A flatbed robot's deck lies on a welded steel frame. This part is the frame's upper edge, one on each side, 600 a year.

Datum: robot centre on the floor; y rearward, z up, x outward, mm.
- The deck's underside rests on it at z 379.2, from y −295 to 348.8.
- Four cross members, 20 square and flush on top, end against its inner face at x 212.8, at y −220, −78, 142 and 341. All but the one at 142 stand on posts.
- Worst load: 490 N down from the cross member at y 142.
- The body's skin has its inner face at x 233.8; the fastener heads between need 1.
- At y −100 and 240, z 369.2, an M4 screw comes through the skin, is held by thread in this part and runs on inward to lock the deck.
- Nothing below z 340.

The part is a beam that must also take a thread in a thin wall and let the screw out on the other side. Square steel tube, 20 x 20 x 2, does both, welds to the cross members and only needs sawing, here to 644.

The load stands between the posts' cross members, 419 apart: 490 × 220 × 199/419 = 51 N m. With a section modulus of about 725 mm³ that is 70 MPa, far below the 235 of S235.

The outer face lies at x 232.8, which leaves the 1 for the heads of M4 rivet nuts. Their 6 holes are drilled right through both walls: the outer one holds the nut, the inner one passes the screw. The holes lie at mid-height, where bending stresses the wall least. They are drilled in the frame's jig, so that they line up with skin and deck, and they also vent the tube.

CAD program (build123d, mm):

```python
"""Side rail, drawn about its own middle, which lies at x 222.8 (on the other side -222.8), y 26.9, z 369.2 on the robot."""

from build123d import *

skin_t = 1.21
rivet_nut_d, rivet_nut_head = 6, 7  # M4
length = 704
rear_in = length / 2 - skin_t
tube, tube_wall, tube_r, vent_d = 20, 2, 3, 4
rail_front, rail_rear = -295, rear_in - 2
rail_y = (rail_front + rail_rear) / 2
upper_screw_ys = (-100, 240)
DOWN = (Align.CENTER, Align.CENTER, Align.MAX)
side_rail_screws = [y - rail_y for y in upper_screw_ys]
run = rail_rear - rail_front
nuts = ()
screws = side_rail_screws

with BuildPart() as bar:
    with BuildSketch(Plane.XZ):
        RectangleRounded(tube, tube, tube_r)
        RectangleRounded(tube - 2 * tube_wall, tube - 2 * tube_wall, tube_r - tube_wall, mode=Mode.SUBTRACT)
    extrude(amount=run / 2, both=True)
    for y in nuts:
        with Locations((0, y, tube / 2)):
            CounterSinkHole(rivet_nut_d / 2, rivet_nut_head / 2, depth=tube / 2, counter_sink_angle=90)
    for y in screws:
        with Locations(Pos(0, y) * Rot(0, 90, 0)):
            Hole(rivet_nut_d / 2)
    if not (nuts or screws):
        Cylinder(vent_d / 2, tube, align=DOWN, mode=Mode.SUBTRACT)

result = bar.part
```
